- Job: the female half of a cardan shaft's sliding spline. It passes 16 kNm at the peak while the shaft changes length by 90 mm.
- Datum: the middle of the ring weld at one end; sizes run along the axis from there.
- Yoke: a spigot of 87.94 mm reaches in to 13 mm; the yoke's 106 mm hub is welded to this part.
- Stem: involute teeth, module 2.5, 30 pitches with one tooth missing, 25 degrees, 79.92 mm over the tips. Full teeth lie from −1 to 146 mm when closed, and from 89 to 236 mm drawn out.
- The stem's shoulder stops this part at 184 mm when closed.
- A rubber seal for a 95 mm surface slides between 74 and 174 mm. Its 96.4 mm heel should catch lightly at full stroke.
- From 73 mm on, a guard with a 99 mm bore surrounds it.
- Hardened steel can't be broached here.
- Quantity: 50,000 a year.

A through bore lets one broach cut all the spaces, so I make this from thick 42CrMo4 tube, bought quenched and tempered to 32 HRC, which a broach can still cut, and broach it before it is welded. One of the 30 spaces stays uncut, to match the missing tooth.

The weld end is counterbored to 82 mm as far as 49 mm, which keeps the teeth away from the weld's pull. Full teeth run from 52 to 181 mm, so 92 mm are still engaged at full stroke.

The outside is 103 mm at the weld and 95 mm along the neck where the seal slides. With 80 mm across the spaces, the neck sees 16 kNm × 47.5 mm / 3.98 million mm⁴ = 191 MPa in shear. Near the free end a ridge of 97.4 mm rises at about 30 degrees to meet the seal's heel. Its other side slopes at 15 degrees, so the seal goes on more easily than it comes off.

The part in FreeCAD (millimetres):

```python
"""Splined sleeve. Z runs from the centre of the welded yoke's cross; the brief's datum, the middle of the ring weld, is at Z = 116."""

from math import acos, cos, degrees, pi, radians, sin, tan
import FreeCAD as App
import Part
from FreeCAD import Vector

CLOSED, OFFSET = 625, 102  # between the flanges' pitch planes; from such a plane to its cross
CENTRES = CLOSED - 2 * OFFSET
STROKE = 90
WELD = 116
ROOT_GAP, BEVEL = 2, 30  # a V through the whole wall, backed by the spigot
BAND_D, BAND_END, NECK_D, NECK_START = 103, 165, 95, 172
SOCKET_D = 88
SPIGOT_END = 129
HOLLOW_D = 82
COUNTERBORE_END = BAND_END  # the sleeve's spline starts beyond the band, clear of the weld's pull
GUARD_END = 232
SEAT_END = 121
SLEEVE_END = CENTRES - SEAT_END
MODULE, SPLINES, PRESSURE_ANGLE, KEY_W = 2.5, 30, 25, 8  # involute spline with the hob's flank angle; one tooth is left out to key the phase
PITCH_D = MODULE * SPLINES
SLEEVE_MINOR_D, SLEEVE_MAJOR_D, SLEEVE_GAP = PITCH_D - MODULE, PITCH_D + 2 * MODULE, pi * MODULE / 2
SEAL_AT = GUARD_END - 11
CATCH_D = 97.4
CATCH_AT = CENTRES + STROKE - SEAL_AT


def bevel(d, side):
    """Where the weld's V reaches diameter d, on the yoke's side (-1) or the sleeve's (1)."""
    return d / 2, WELD + side * (ROOT_GAP / 2 + (d - SOCKET_D) / 2 * tan(radians(BEVEL)))


def spline_flank(minor, major, thick):
    """Points (radius, angle from the tooth's middle) up an involute flank, for a tooth that thick on the pitch circle."""
    base = PITCH_D / 2 * cos(radians(PRESSURE_ANGLE))
    involute = lambda r: tan(acos(base / r)) - acos(base / r)
    return [(r, degrees(thick / PITCH_D + involute(PITCH_D / 2) - involute(r))) for r in (minor / 2, (minor + major) / 4, major / 2)]


def spline_section(z, minor, major, thick):
    flank = spline_flank(minor, major, thick)
    at = lambda r, angle: Vector(r * cos(radians(angle)), r * sin(radians(angle)), z)
    pitch = 360 / SPLINES
    arcs = []
    for mid in (pitch * (k + 0.5) for k in range(SPLINES)):
        up, down = [at(r, mid - a) for r, a in flank], [at(r, mid + a) for r, a in flank[::-1]]
        arcs += [
            Part.Arc(*up),
            Part.Arc(up[2], at(major / 2, mid), down[0]),
            Part.Arc(*down),
            Part.Arc(down[2], at(minor / 2, mid + pitch / 2), at(minor / 2, mid + pitch - flank[0][1])),
        ]
    return Part.Face(Part.Wire([arc.toShape() for arc in arcs]))


CATCH = [(NECK_D / 2, CATCH_AT - 1.4), (CATCH_D / 2, CATCH_AT + 0.6), (CATCH_D / 2, CATCH_AT + 1.5), (NECK_D / 2 - 1, SLEEVE_END)]  # 15 degrees on, 30 off
SLEEVE_OUTLINE = [bevel(SOCKET_D + 1, 1), bevel(BAND_D, 1), (BAND_D / 2, BAND_END), (NECK_D / 2, NECK_START), *CATCH]
SLEEVE_BORE = [(SLEEVE_MAJOR_D / 2 + 0.5, SLEEVE_END), (SLEEVE_MINOR_D / 2, SLEEVE_END - 3), (SLEEVE_MINOR_D / 2, COUNTERBORE_END + 3),
               (HOLLOW_D / 2, COUNTERBORE_END), (HOLLOW_D / 2, SPIGOT_END), (SOCKET_D / 2, SPIGOT_END), (SOCKET_D / 2, SLEEVE_OUTLINE[0][1])]

points = [Vector(r, 0, z) for r, z in SLEEVE_OUTLINE + SLEEVE_BORE]
profile = Part.Face(Part.makePolygon(points + points[:1]))
sleeve = profile.revolve(Vector(0, 0, 0), Vector(0, 0, 1), 360)

# one space stays uncut
key = Part.makeBox(
    KEY_W, KEY_W, SLEEVE_END - WELD, Vector(-KEY_W / 2, 0.4 - SLEEVE_MINOR_D / 2 - KEY_W, WELD)
)
spaces = (
    spline_section(WELD, SLEEVE_MINOR_D - 1, SLEEVE_MAJOR_D, SLEEVE_GAP)
    .extrude(Vector(0, 0, SLEEVE_END - WELD))
    .cut(key)
)

result = sleeve.cut(spaces).removeSplitter()
Part.show(result)
```
